The status light of a robotic mower shines through a coloured strip in its top trim. The strip lies in a trough whose flat floor is 95 × 16 mm, with corners of up to 3 mm radius and sides that open outward. The trim's top face is 6 mm above that floor. A slot of 83 × 7 mm is centred in the floor, and an LED bar of 80 × 6 mm comes up through it against the strip's back. Rain must not get through the slot. It sees full sun, hosing and the odd knock from a garden tool. Make 20,000 a year.

Light has to pass and knocks must not crack it, which points to polycarbonate, tinted ice blue and moulded in a polished tool. It has to be a UV-stabilised grade: in full sun plain polycarbonate yellows and turns brittle, and then a knock does crack it.

The strip is 93 × 12 mm. It covers the slot by 5 mm at each end and 2.5 mm along each side, and that border is the land for the adhesive that keeps rain out. Round it, 1 to 2 mm of floor stays free, so it drops in without fitting. Nothing in the trough centres it, though, and 2 mm to one side would leave only 0.5 mm of land there, so a jig holds it central over the slot until the adhesive grips.

It is 4.2 mm thick and so ends 1.8 mm below the trim's top, where a tool laid across the trim does not touch it. The upper 1 mm is bevelled all round. The back is flat: the LED bar is glued straight to it, and the tool parts there, so no parting line shows from above.

The model, in FreeCAD:

```python
"""Light strip."""

import FreeCAD as App
import Part
from FreeCAD import Vector

LIGHT_L = 93


def contour(length, width, radius, z=0.0, inset=0.0):
    """The wire of an oblong with its corners rounded and every side moved inward."""
    x, y, r = length / 2 - radius, width / 2 - radius, radius - inset
    arcs = [
        Part.makeCircle(r, Vector(i * x, j * y, z), Vector(0, 0, 1), start, start + 90)
        for i, j, start in ((1, 1, 0), (-1, 1, 90), (-1, -1, 180), (1, -1, 270))
    ]
    edges = []
    for k, arc in enumerate(arcs):
        edges.append(Part.makeLine(arcs[k - 1].Vertexes[-1].Point, arc.Vertexes[0].Point))
        edges.append(arc)
    return Part.Wire(edges)


# An outline at each (height, inset)
sections = [contour(12, LIGHT_L, 1.5, z, inset) for z, inset in ((0, 0), (3.2, 0.15), (4.2, 1.1))]
strip = Part.makeLoft(sections, True, True)

result = strip
Part.show(result)
```
